Main platform of a three-wheeled line-painting robot, 400 a year, used wet. Datum: ground under the rear axle's middle; x forward, y left, mm.

- Top face z 219.
- Keep open: y −182 to 6 behind x 251 (jug tray); y 6 to 182 behind x 90 (spray tool).
- Wheel legs below: M6 at (±18,±193.5). Each takes 545 N upward, acting at y ±236.
- Caster: 30 clear at (541,0), four M6 on 56 circle, at 45° to x; 545 N.
- Handle brackets: 4.8 rivets at x 65/140/215/414/444, M6 at x 275/308, all y ±193.5.
- Nose plate rivets: (439/475,±135).
- Tunnel rivets: (414,−125/100), (244,45/100/170/222).
- Aerial bracket rivets: (127/193,17.5).
- Tool wall: front face x 90, rivets y 30/152/170, z 234.
- M4: box (280/490,88/−118); pump (290/346,103/167).
- Cable holes: 24 at (205,72), 14 at (175,50), 30 at (440,−15).
- Fifteen M5 bumper screws, z 235, every 110 along a U of radius 262 about (353,0).
- Shell rim rests at z 219, radius 247.

The two openings leave only narrow wings to carry the wheels, so the stiffness has to come from folded edges. I take 3 mm 5052-H32, cut by laser and folded: light, weatherproof and free of tooling.

Each wing runs from y 182 to 242 and ends in a flange up to z 246. That 30 mm upright has about fifty times the bending stiffness of the flat wing (3 × 30³ against 60 × 3³). The flanges also take four bumper screws a side.

Round the nose a curved flange would have to shrink, so the edge is made of straight facets with seven separate 26 mm tabs, one per screw. The shell's rim rests on two small lugs, set between the tabs, and on the deck's rear edge.

A lip at x 90 takes the tool wall. It is stiff and the left wing twists under its wheel, so a round-ended slot, 6 mm wide and reaching 12 mm into the sheet, parts the two.

The model, in FreeCAD:

```python
"""Deck."""

import math
import FreeCAD as App
import Part
from FreeCAD import Vector

NOSE_X, REAR_X = 353, -33                     # centre of the round nose; rear end of the shell
RIM_Z = 219
RIM_R = 247
BUMPER_H = 32
BUMPER_T = 15
BUMPER_PITCH = 110
BUMPER_Z = RIM_Z + BUMPER_H / 2
BUMPER_NUT = (5, 7.1, 4)
SIDES = (1, -1)                               # left, right
CLEAR = {3: 3.4, 4: 4.5, 5: 5.5, 6: 6.6}      # ISO 273, medium
CLINCH = {4: (5.4, 7.9, 2), 5: (6.4, 8.7, 2), 6: (8.7, 11, 4)}   # self-clinching nuts: hole, body, height
RIVET_HOLE = 4.9
GROMMET_HOLES = {"motor": 24, "valve": 14, "battery": 18}   # each passes the plug of its lead
T = 3
DECK_Z, DECK_R, DECK_REAR_X, TAB_W, TAB_TOP = 216, 242, -29, 26, 246
DECK_TOP = DECK_Z + T
WING_Y, DIVIDE_Y = 182, 6                     # inner edge of the deck's wings; the wall between jug and tool
TUNNEL_X = (256, 402)
WALL_X = 87
WING_RIVET_Y, DIVIDE_RIVET_Y = WING_Y + 11.5, DIVIDE_Y + 11.5
WING_RIVETS = [(x, WING_RIVET_Y) for x in (65, 140, 215)]
BRACKET_SCREWS = [(x, WING_RIVET_Y) for x in (275, 308)]
MAST_X = (112, 208)
MAST_RIVETS = [(x, DIVIDE_RIVET_Y) for x in (MAST_X[0] + 15, MAST_X[1] - 15)]
TUNNEL_RIVETS = [*[(TUNNEL_X[1] + 12, y) for y in (-125, 100)], *[(TUNNEL_X[0] - 12, y) for y in (45, 100, 170, 222)]]
CORNER_RIVETS = [(TUNNEL_X[1] + 12, WING_RIVET_Y)]
LAP_RIVETS = [(444, WING_RIVET_Y)]
LEDGE_W = 16                                                           # two lugs and the deck's rear edge carry the shell's rim
NOSE_RIVETS = [(x, 135) for x in (439, 475)]
LIP_RIVETS = [(y, 234) for y in (30, 152, 170)]
LIP_RELIEF_W, LIP_RELIEF_L = 6, 12            # a round-ended slot parts the stiff lip from the left wing, which twists under its wheel
BATTERY_ENTRY, ENTRY_D = (440, -15), 30
DECK_GROMMETS = {"motor": (205, 72), "valve": (175, 50)}
LEG_SCREW_X = 18
SWIVEL_X = 541
HOUSING_PCD = 56
STEM_HOLE = 30
PUMP_X = 228
PUMP_Y = 135
PUMP_FEET = [(x, s * 32) for x in (62, 118) for s in SIDES]
BOX_AT = (385, -15)
BOX = (240, 190, 72)
BOX_LUGS = [(sx * 105, sy * (BOX[1] / 2 + 8)) for sx in SIDES for sy in SIDES]


def polar(r, degrees):
    return Vector(r * math.cos(math.radians(degrees)), r * math.sin(math.radians(degrees)), 0)


def frame(origin, x_dir, z_dir):
    return App.Placement(origin, App.Rotation(x_dir, z_dir.cross(x_dir), z_dir, "ZXY"))


def across(y):
    """The upright plane at y, with x and z as its coordinates; it extrudes toward -y."""
    return frame(Vector(0, y, 0), FORE, Vector(0, -1, 0))


UP = Vector(0, 0, 1)
FORE = Vector(1, 0, 0)


def corners(u0, u1, v0, v1):
    return [(u0, v0), (u1, v0), (u1, v1), (u0, v1)]


def plate(place, outline, holes=(), slots=(), radius=0):
    """A flat face of a piece. A third number rounds that corner of the outline; holes: (diameter, centres); slots: (width, from, to)."""
    outline = [(*p, radius)[:3] for p in outline]
    points = [Vector(x, y, 0) for x, y, r in outline]
    turns = []
    for i, p in enumerate(points):
        r = outline[i][2]
        if not r:
            turns.append([p])
            continue
        u = (points[i - 1] - p).normalize()
        v = (points[(i + 1) % len(points)] - p).normalize()
        half = u.getAngle(v) / 2
        reach = r / math.tan(half)
        turns.append([p + u * reach, p + (u + v).normalize() * (r / math.sin(half) - r), p + v * reach])
    edges = []
    for i, turn in enumerate(turns):
        edges.append(Part.LineSegment(turns[i - 1][-1], turn[0]).toShape())
        if len(turn) == 3:
            edges.append(Part.Arc(*turn).toShape())
    flat = Part.Face(Part.Wire(edges)).extrude(Vector(0, 0, T))

    cutters = [Part.makeCylinder(d / 2, 3 * T, Vector(x, y, -T)) for d, centres in holes for x, y in centres]
    for width, a, b in slots:
        a, b = Vector(a[0], a[1], -T), Vector(b[0], b[1], -T)
        along = (b - a).normalize() * (width / 2)
        side = UP.cross(along)
        slot = Part.Wire([Part.LineSegment(a - side, b - side).toShape(),
                          Part.Arc(b - side, b + along, b + side).toShape(),
                          Part.LineSegment(b + side, a + side).toShape(),
                          Part.Arc(a + side, a - along, a - side).toShape()])
        cutters.append(Part.Face(slot).extrude(Vector(0, 0, 3 * T)))
    if cutters:
        flat = flat.cut(cutters)
    flat.Placement = place
    return flat


def bend(a, b, u, v):
    """A square bend of inside radius T. From a to b runs the line where the inside faces would meet; u and v point along the two legs."""
    centre = a + (u + v) * T
    ways = [v * -1, (u + v) * (-1 / math.sqrt(2)), u * -1]
    inner, outer = ([centre + w * r for w in ways] for r in (T, 2 * T))
    section = Part.Face(Part.Wire([Part.Arc(*inner).toShape(), Part.LineSegment(inner[2], outer[2]).toShape(),
                                   Part.Arc(*outer[::-1]).toShape(), Part.LineSegment(outer[0], inner[0]).toShape()]))
    return section.extrude(b - a)


def on_rim(s, r, z):
    """A place on the U-shaped outline of radius r, s along the bumper from the nose, and the direction outward."""
    quarter = (RIM_R + BUMPER_T) * math.pi / 2
    turn = max(-1, min(1, s / quarter)) * math.pi / 2
    out = Vector(math.cos(turn), math.sin(turn), 0)
    return Vector(NOSE_X - max(abs(s) - quarter, 0), 0, z) + out * r, out


def bumper_screws(r):
    return [on_rim(k * BUMPER_PITCH, r, BUMPER_Z) for k in range(-7, 8)]


LEG_TOP_SCREWS = [(s * LEG_SCREW_X, WING_RIVET_Y) for s in SIDES]
HOUSING_SCREWS = [polar(HOUSING_PCD / 2, 45 + 90 * k) for k in range(4)]


def both_sides(points):
    return [(x, s * y) for s in SIDES for x, y in points]


def shifted(points, by):
    return [(p[0] + by[0], p[1] + by[1]) for p in points]


def grommet_holes(places):
    return [(GROMMET_HOLES[lead], [at]) for lead, at in places.items()]


edge, front, lip = DECK_R - 2 * T, TUNNEL_X[0] - 2, WALL_X + 2 * T
step = math.degrees(BUMPER_PITCH / (RIM_R + BUMPER_T))
facets = [-90, *[k * step for k in range(-3, 4)], 90]
nose = [Vector(NOSE_X, 0, 0) + polar(edge / math.cos(math.radians(b - a) / 2), (a + b) / 2) for a, b in zip(facets, facets[1:])]
outline = [(REAR_X, -edge, 5), *[(p.x, p.y) for p in nose], (REAR_X, edge, 5), (REAR_X, WING_Y, 3), (lip + T, WING_Y), (lip + T, DIVIDE_Y, 3),
           (front, DIVIDE_Y, 3), (front, -WING_Y, 3), (REAR_X, -WING_Y, 3)]
deck = plate(frame(Vector(0, 0, DECK_Z), FORE, UP), outline, [
    (RIVET_HOLE, both_sides(WING_RIVETS + CORNER_RIVETS + LAP_RIVETS + NOSE_RIVETS) + MAST_RIVETS + TUNNEL_RIVETS), (CLEAR[6], both_sides(LEG_TOP_SCREWS)),
    *grommet_holes(DECK_GROMMETS), (ENTRY_D, [BATTERY_ENTRY]), (STEM_HOLE, [(SWIVEL_X, 0)]),
    (CLEAR[6], shifted(HOUSING_SCREWS, (SWIVEL_X, 0))), (CLINCH[6][0], both_sides(BRACKET_SCREWS)),
    (CLINCH[4][0], shifted(BOX_LUGS, BOX_AT) + shifted(PUMP_FEET, (PUMP_X, PUMP_Y)))],
    [(LIP_RELIEF_W, (lip, WING_Y), (lip + LIP_RELIEF_L, WING_Y))])
pieces = []
for s in SIDES:                                                   # ledges for the shell
    pieces.append(plate(frame(Vector(NOSE_X, 0, DECK_Z), polar(1, s * 1.5 * step), UP),
                        corners(edge - 10, RIM_R, -LEDGE_W / 2, LEDGE_W / 2), radius=2))
screws = bumper_screws(DECK_R - T)
for place, out in screws[4:-4]:                                   # tabs round the nose
    side, foot = UP.cross(out), Vector(place.x, place.y, DECK_TOP)
    pieces.append(bend(foot - side * (TAB_W / 2), foot + side * (TAB_W / 2), out * -1, UP))
    high = TAB_TOP - DECK_TOP
    pieces.append(plate(frame(foot, side, out), [(-TAB_W / 2, T), (TAB_W / 2, T), (TAB_W / 2, high, 6), (-TAB_W / 2, high, 6)],
                        [(BUMPER_NUT[1], [(0, BUMPER_Z - DECK_TOP)])]))
start = DECK_REAR_X + 12
for s, y in zip(SIDES, (DECK_R, T - DECK_R)):                     # side flanges
    pieces.append(bend(Vector(start, s * (DECK_R - T), DECK_TOP), Vector(NOSE_X, s * (DECK_R - T), DECK_TOP), Vector(0, -s, 0), UP))
    pieces.append(plate(across(y), [(start, DECK_TOP + T), (NOSE_X, DECK_TOP + T), (NOSE_X, TAB_TOP, 6), (start, TAB_TOP, 6)],
                        [(BUMPER_NUT[1], [(p.x, BUMPER_Z) for p, out in screws[:4]])]))
y0, y1 = DIVIDE_Y + 12, WING_Y - 3                                # lip for the tool wall
pieces.append(bend(Vector(lip, y0, DECK_TOP), Vector(lip, y1, DECK_TOP), FORE, UP))
pieces.append(plate(frame(Vector(lip - T, 0, 0), Vector(0, 1, 0), FORE),
                    [(y0, DECK_TOP + T), (y1, DECK_TOP + T), (y1, TAB_TOP, 4), (y0, TAB_TOP, 4)], [(RIVET_HOLE, LIP_RIVETS)]))

result = deck.multiFuse(pieces).removeSplitter()
Part.show(result)
```
